- Job: the firm body of a pliers handle. It passes the squeeze into a steel tang and takes knocks on its end and inner side.
- Measure back from the pivot, and outwards from the shut tool's centreline.
- The tang is 9.5 mm thick and ends at 143.5 mm. Its inner and outer edges lie at 6.6 and 14.3 mm (44 mm back), 15.1 and 22.5 mm (85 mm), 12.6 and 19.4 mm (128 mm).
- A soft cover, 1.5 mm thick, goes over the back as far as 130 mm, and all round ahead of about 50 mm. It must not peel.
- The matching handle mirrors this one across the centreline; a gloved finger must fit between them at mid-length.
- Squeeze: up to 500 N, centred 100 mm back. The core must never slide or turn.
- Sweat, oil and damp.
- 400,000 a year, two per tool.

Because the tang swings outwards and back, a rigid sleeve could not be pushed over it. I injection-mould black PP directly round the steel, so the bend itself locks the core on, without glue.

- **Form:** full oval sections, 18 mm thick where the core is bare, fill the hand. The core runs from 35.5 to 147 mm, which leaves 3.5 mm of plastic beyond the tang to take knocks.
- **Cover:** a 1.5 mm recess over the back and front ends at a drafted step, so the soft edge is buried and not feathered.
- **Slots:** three slots, nominally 1.5 mm wide, cut the back wall at 56, 85 and 114 mm. There, pads in the mould cradle the tang against the injection pressure. The soft cover later fills the slots and keys into them.
- **Walls:** about 1.2 to 4.5 mm, to keep sinks small.

The mould parts at the mid-plane.

The model, in FreeCAD:

```python
"""Grip core. The hard first shot, moulded round the tang."""

from math import radians, sin, tan

import FreeCAD as App
import Part
from FreeCAD import Vector

DRAFT = 5
TANG = [(-9, 1, 11.7), (-21, 0.7, 11.5), (-32, 2.6, 12), (-44, 6.6, 14.3), (-56, 10.6, 17.7), (-70, 13.5, 20.9),
        (-85, 15.1, 22.5), (-100, 14.5, 21.7), (-114, 12.9, 19.7), (-128, 12.6, 19.4), (-144, 14.3, 19.8)]
TANG_END, TANG_HALF = -143.5, 4.75
TANG_RADII = 2, 1.5  # outer and inner corners
GRIP = [(-33, 1.9, -29.8, 14.5, 7.8), (-33.7, 0.9, -30.4, 18, 8.7), (-35.3, 0.7, -33.8, 20.3, 9), (-37, 1.1, -36.4, 19, 9),
        (-39, 1.7, -38.7, 16.3, 9), (-42, 2.6, -42, 16.9, 9), (-48, 4.9, -48, 18.6, 9), (-57, 8.2, -57, 21.2, 9),
        (-70, 11.6, -70, 24.2, 9), (-85, 13.4, -85, 25.8, 9), (-100, 12.5, -100, 24.9, 9), (-114, 10.4, -114, 22.9, 9),
        (-126, 10, -126, 22.4, 9), (-135, 10.4, -135, 22.6, 9), (-141, 11.2, -141, 22.7, 8.3),
        (-144.7, 12.7, -144.7, 21.5, 6.2), (-146.6, 14.8, -146.6, 19.4, 3.2), (-147, 16.4, -147, 17.8, 1)]
FULLNESS = 0.76  # how far a section fills the corners of its box; an ellipse has 0.71
CUSHION = 1.5  # thickness
CORE = [(-35.5, 0.3, -35.5, 16.2, 9), *GRIP[5:-4]]  # the core lies one cushion inside these, without the flare
BACK_EDGE = [(-130, 25), (-130, 22), (-127.5, 20), (-122, 18.8), (-113, 18.3), (-102, 19.1), (-89, 20.5), (-72.5, 21)]
THUMB_EDGE = [BACK_EDGE[-1], (-66, 17.8), (-59.5, 16.1), (-53, 15.7), (-49.8, 14.7), (-48.6, 12.3), (-50.5, 9), (-55, 5)]
STEP_LEAN = (-0.04, 0.025, 1)  # draft of the step at that edge
PADS = -56, -85, -114  # the first mould's pads cradle the tang's back here; the cushion fills their slots
PAD_W, PAD_BITE, PAD_DRAFT = 1.5, 1.3, 1
REST = max(row[-1] for row in GRIP)  # the tool lies on its grips


def loft(sections):
    """A smooth solid through closed wires."""
    return Part.makeLoft(sections, True, False, False, 8)


def corner_arc(before, corner, after, r):
    """The arc that rounds a corner between two straight sides."""
    a = (before - corner).normalize()
    b = (after - corner).normalize()
    half_angle = a.getAngle(b) / 2
    reach = r / tan(half_angle)
    middle = corner + (a + b).normalize() * (r / sin(half_angle) - r)
    return Part.Arc(corner + a * reach, middle, corner + b * reach)


def forged_section(x, y0, y1, half, r0, r1):
    """A section across x with draft to both sides of the parting, and round corners."""
    lean = half * tan(radians(DRAFT))
    points = [(y0, 0), (y0 + lean, -half), (y1 - lean, -half), (y1, 0), (y1 - lean, half), (y0 + lean, half), (y0, 0)]
    points = [Vector(x, y, z) for y, z in points]
    a, b, c, d = [corner_arc(*points[i - 1:i + 2], r) for i, r in ((1, r0), (2, r1), (4, r1), (5, r0))]
    outline = [
        Part.LineSegment(points[0], a.StartPoint),
        a,
        Part.LineSegment(a.EndPoint, b.StartPoint),
        b,
        Part.LineSegment(b.EndPoint, points[3]),
        Part.LineSegment(points[3], c.StartPoint),
        c,
        Part.LineSegment(c.EndPoint, d.StartPoint),
        d,
        Part.LineSegment(d.EndPoint, points[0]),
    ]
    return Part.Wire([curve.toShape() for curve in outline])


def tang():
    sections = [forged_section(x, -outer, -inner, TANG_HALF, *TANG_RADII) for x, inner, outer in TANG]
    # draft on its end
    high = 2 * TANG_HALF
    slope = high * tan(radians(2 * DRAFT))
    profile = [
        (TANG_END, 0),
        (TANG_END + slope, high),
        (TANG_END - 10, high),
        (TANG_END - 10, -high),
        (TANG_END + slope, -high),
        (TANG_END, 0),
    ]
    wire = Part.makePolygon([Vector(x, -4 * REST, z) for x, z in profile])
    end = Part.Face(wire).extrude(Vector(0, 8 * REST, 0))
    return loft(sections).cut(end)


def grip_section(x0, y0, x1, y1, half, inset):
    """A full oval that stands upright on the line from the inner to the outer edge."""
    inner, outer, f = Vector(x0, -y0, 0), Vector(x1, -y1, 0), FULLNESS
    across = (outer - inner) * 0.5 - (outer - inner).normalize() * inset
    up = Vector(0, 0, half - inset)
    oval = [(f, -f), (0, -1), (-f, -f), (-1, 0), (-f, f), (0, 1), (f, f), (1, 0)]
    points = [(inner + outer) * 0.5 + across * u + up * v for u, v in oval]
    curve = Part.BSplineCurve()
    curve.interpolate(Points=points, PeriodicFlag=True, Parameters=[float(i) for i in range(9)])
    return Part.Wire([curve.toShape()])


def grip_sections(rows, inset=0):
    """Two sections between each pair of rows, which eases the bends of the loft."""
    eased = [[p + (q - p) * t for p, q in zip(a, b)] for a, b in zip(rows, rows[1:]) for t in (0.25, 0.75)]
    return [grip_section(*row, inset) for row in (rows[0], *eased[1:-1], rows[-1])]


def grip_body():
    return loft(grip_sections(GRIP))


def edge_spline(points):
    curve = Part.BSplineCurve()
    curve.interpolate(Points=[Vector(x, -y, 0) for x, y in points])
    return curve.toShape()


def pad_section(x, y, z, width, length):
    """An upright pad's rectangle, centred on x and y."""
    w, h = width / 2, length / 2
    corners = [(-w, -h), (w, -h), (w, h), (-w, h), (-w, -h)]
    return Part.makePolygon([Vector(x + u, y + v, z) for u, v in corners])


def cushion_zone():
    """The room outside the core on the back and at the front of a grip."""
    surround = Part.makePolygon([
        Vector(THUMB_EDGE[-1][0], -THUMB_EDGE[-1][1], 0),
        Vector(0, REST, 0),
        Vector(0, -4 * REST, 0),
        Vector(BACK_EDGE[0][0], -BACK_EDGE[0][1] - REST, 0),
        Vector(BACK_EDGE[0][0], -BACK_EDGE[0][1], 0),
    ])
    outline = Part.Wire([edge_spline(BACK_EDGE), edge_spline(THUMB_EDGE), *surround.Edges])
    step = Part.Face(outline).extrude(Vector(*STEP_LEAN) * (2 * REST))
    zone = step.cut(loft(grip_sections(CORE, CUSHION)))
    growth = 2 * REST * tan(radians(PAD_DRAFT))
    for x, _, outer in TANG:
        if x in PADS:
            y = PAD_BITE - outer - REST / 2
            pad = loft([
                pad_section(x, y, 0, PAD_W, REST),
                pad_section(x, y, REST, PAD_W + growth, REST + growth),
            ])
            zone = zone.fuse(pad)
    return zone.fuse(zone.mirror(Vector(0, 0, 0), Vector(0, 0, 1)))


def grip_shot():
    """The grip's body less the cushion's zone; its halves meet at the parting."""
    upper = Part.makeBox(400, 100, 50, Vector(-200, -50, 0))
    half = grip_body().cut(cushion_zone()).common(upper)
    return half.fuse(half.mirror(Vector(0, 0, 0), Vector(0, 0, 1))).removeSplitter()


result = grip_shot().cut(tang())
Part.show(result)
```
